A label on the roof of a micro servo gives its type, and needs about 45 mm² for the print. It goes into a flat recess 10.6 mm across the case, 6.1 mm along it and 0.1 mm deep, with 0.5 mm corner radii, in a black nylon surface. People place it by hand as the last step of assembly, 300,000 times a year, and it then has to stay on through handling and damp air.

Self-adhesive PET film suits this: it doesn't take up damp as paper does, and an etched flexible die cuts it straight from the roll to within 0.1 mm. A steel-rule die holds only about 0.25 mm, which is more than the 0.2 mm that the recess has to spare across the case.

The width is 10.4 mm, which leaves 0.1 mm on each side, so the recess squares the label up as it goes on. The length is 5.0 mm. That gives about 52 mm² for the print and leaves 1.1 mm over along the case, so the worker has to line up only one end.

The corners have the recess's own 0.5 mm radius; square ones would ride up on its edge and start to peel. At 0.15 mm thick the film stands just 0.05 mm proud, which leaves little edge for a finger to catch.

The part in build123d (millimetres):

```python
"""Label."""

from build123d import *

LABEL_LONG = 5.0
LABEL_WIDE = 10.4
LABEL_THICK = 0.15
LABEL_CORNER_R = 0.5

with BuildPart() as label:
    with BuildSketch():
        RectangleRounded(LABEL_LONG, LABEL_WIDE, LABEL_CORNER_R)
    extrude(amount=LABEL_THICK)

result = label.part
```
